Springs pull on a robot's lower arm through one pin, and I'd like you to design it. The pull reaches 20.5 kN and swings to and fro with the shoulder, two shifts a day.

Measure from the arm's outer face. There is a counterbore 60 across and 8 deep, then a reamed 48 mm bore through an outer wall that ends at 48. A slot for the spring yoke runs from 48 to 114. The bore continues in the inner wall to a floor at 134, with an M12 thread 19 deep in its middle.

The yoke carries two sealed needle bearings without inner rings, for a 48 mm track, which together cover 59 to 103. The pin goes in from outside and must come out again for service. Nothing may stand more than 3 mm proud of the arm. 1,000 a year.

The needles run straight on the pin, so its surface is a bearing track. That calls for a hard skin over a tough core: 16MnCr5, turned, case-hardened and blackened, then ground along the shank to Ra 0.2. Straight from hardening it would be too rough and too far out of round for needles.

The shank is 47.96 mm, which slides into the reamed bore by hand. Taking the walls' middles as supports, the bending moment is 20.5 × (42 × 53 / 95 − 44 / 8) = 370 N m, or about 34 MPa. Wear decides here, not strength.

A head of 58 × 8 fills the counterbore and sets the depth. The pin ends at 132, 2 mm short of the floor, so the head always seats first.

One M12 screw through a 13.5 mm hole down the middle clamps it, and needs no access from behind. A 20 mm counterbore, 10 deep, leaves the screw's 12 mm head 2 mm proud.

For service the pin must be drawn out of a blind bore, but its head lies flush with only 1 mm of gap round it, and the middle hole has no thread to pull on. So the head's face has two M6 pulling threads, 12 deep, opposite each other on a 34 mm circle and masked from the carburising. They leave 4 mm of steel toward the counterbore and toward the shank's surface, and end far short of the needles.

The model, in CadQuery:

```python
"""Crank pin."""

import math
import cadquery as cq

LEAD_IN = 0.5
DRILL_POINT = 140
SLIP = 0.04
PITCH = {3: 0.5, 4: 0.7, 5: 0.8, 6: 1, 8: 1.25, 10: 1.5, 12: 1.75, 16: 2, 24: 3}
CLEAR = {3: 3.4, 4: 4.5, 5: 5.5, 6: 6.6, 8: 9, 10: 11, 12: 13.5, 16: 17.5}
SINK = {5: 10, 6: 11, 8: 14, 10: 17, 12: 20, 16: 26}
CRANK_PIN, CRANK_PIN_BORE = [(58, 8), (48 - SLIP, 132)], [(SINK[12], 10), (CLEAR[12], 132)]
size, depth, spots = 6, 12, [(17, 0), (-17, 0)]  # pulling threads, masked from the carburising

(head, head_end), (shank, length) = CRANK_PIN
(sink, sink_end), (clear, _) = CRANK_PIN_BORE

# Half the section of the turned piece, with a lead-in at each outer corner
outside = [
    (head / 2 - LEAD_IN, 0),
    (head / 2, LEAD_IN),
    (head / 2, head_end - LEAD_IN),
    (head / 2 - LEAD_IN, head_end),
    (shank / 2, head_end),
    (shank / 2, length - LEAD_IN),
    (shank / 2 - LEAD_IN, length),
]
bore = [
    (sink / 2 + LEAD_IN, 0),
    (sink / 2, LEAD_IN),
    (sink / 2, sink_end),
    (clear / 2 + LEAD_IN, sink_end),
    (clear / 2, sink_end + LEAD_IN),
    (clear / 2, length - LEAD_IN),
    (clear / 2 + LEAD_IN, length),
]
pin = cq.Workplane("XZ").polyline(outside + bore[::-1]).close().revolve(360, (0, 0), (0, 1))

# A tapped hole, drilled two pitches deeper than its thread
core = size - PITCH[size]
drilled = depth + 2 * PITCH[size]
tap = (
    cq.Workplane("XZ")
    .polyline([
        (0, -0.01),
        (size / 2, -0.01),
        (size / 2, depth),
        (core / 2, depth),
        (core / 2, drilled),
        (0, drilled + core / 2 / math.tan(math.radians(DRILL_POINT / 2))),
    ])
    .close()
    .revolve(360, (0, 0), (0, 1))
)
for x, y in spots:
    pin = pin.cut(tap.translate((x, y, 0)))

result = pin
```
